One part has to clamp a bearing set on a hollow shaft and carry a magnetic encoder ring, 29 mm across, 1 thick and 16.8 in the bore, in a servo joint built 1,500 times a year. With the rear bearing's rear face as datum, the inner ring's shoulder is 17.9 mm across, the shaft is a plain 14.98 mm up to 1.5 and then M15 × 0.5 up to 4.8, a standing floor lies at 1.0 outside a 24 mm hole, and the room behind that floor is 34 mm wide. The encoder ring's rear face must run true at 3.8, because a sensor chip stands at 4.2, between radii of 8.75 and 13.75; tightening takes 3 N m, from the rear and with the ring already in place.

Steel beside a magnetic track would distort its field, so the collar is brass C360, which also turns and threads cleanly. A hub of 17.8 mm presses only on the inner ring. It is 2 mm long, which lifts the 0.8 mm plate clear of the floor and puts the encoder ring 2.8 mm from the bearing.

A fine thread alone centres poorly. The first 2 mm of the bore are therefore plain, 15 mm, and locate on the shaft; the M15 × 0.5 thread only pulls. The encoder ring is bonded on a 16.78 mm pilot, turned in the same chucking as bore and thread.

The ring hides most of the plate from a spanner. Two lugs reach out to 33 mm, with 2 mm notches on a 31.4 mm circle, just outside the ring. At 3 N m each pin pushes with 3,000/31.4 = 96 N. Between the lugs the plate is milled back to 25 mm.

The model, in CadQuery:

```python
"""Collar."""

import math
import cadquery as cq

SEAM, EDGE, LEAD_IN = 0.1, 0.2, 0.3  # chamfers at seams, at free edges and at fits
BEARING_BORE = 15
ABUTMENT_D = 17.8  # the hub touches the bearing's inner ring only
COLLAR_HUB_L, PLATE_D, PLATE_T, PILOT_D, PILOT_L = 2, 25, 0.8, 16.78, 1.6
LUG_D, LUG_R, LUG_HALF_ANGLE = 33, 3, 30  # two lugs stand out beyond the encoder ring
SPANNER_PCD, SPANNER_D, SPANNER_ANGLES = 31.4, 2, (0, 180)


def polar(radius, angle):
    return radius * math.cos(math.radians(angle)), radius * math.sin(math.radians(angle))


plate_end = COLLAR_HUB_L + PLATE_T

# hub, plate and pilot
collar = (
    cq.Workplane("XY")
    .circle(ABUTMENT_D / 2).extrude(COLLAR_HUB_L)
    .faces("<Z").edges().chamfer(SEAM)
    .faces(">Z").workplane().circle(LUG_D / 2).extrude(PLATE_T)
    .faces(">Z").edges().chamfer(SEAM)
    .faces(">Z").workplane().circle(PILOT_D / 2).extrude(PILOT_L)
    .faces(">Z").edges().chamfer(LEAD_IN)
)

# bearing bore
collar = (
    collar.faces(">Z").workplane().hole(BEARING_BORE)
    .faces("<Z").edges(cq.selectors.RadiusNthSelector(0)).chamfer(EDGE)
    .faces(">Z").edges(cq.selectors.RadiusNthSelector(0)).chamfer(SEAM)
)

# lugs, notched for a pin spanner
inner, outer = PLATE_D / 2, PLATE_D / 2 + 2 * LUG_R
for angle in SPANNER_ANGLES:
    start, middle, end = angle + LUG_HALF_ANGLE, angle + 90, angle + 180 - LUG_HALF_ANGLE
    waist = (
        cq.Workplane("XY")
        .moveTo(*polar(outer, start))
        .threePointArc(polar(outer, middle), polar(outer, end))
        .tangentArcPoint(polar(inner, end), relative=False)
        .threePointArc(polar(inner, middle), polar(inner, start))
        .tangentArcPoint(polar(outer, start), relative=False)
        .close()
        .extrude(plate_end)
    )
    notch = (
        cq.Workplane("XY")
        .center(*polar(LUG_D / 2, angle))
        .slot2D(LUG_D - SPANNER_PCD + SPANNER_D, SPANNER_D, angle)
        .extrude(plate_end)
    )
    collar = collar.cut(waist).cut(notch)

result = collar
```
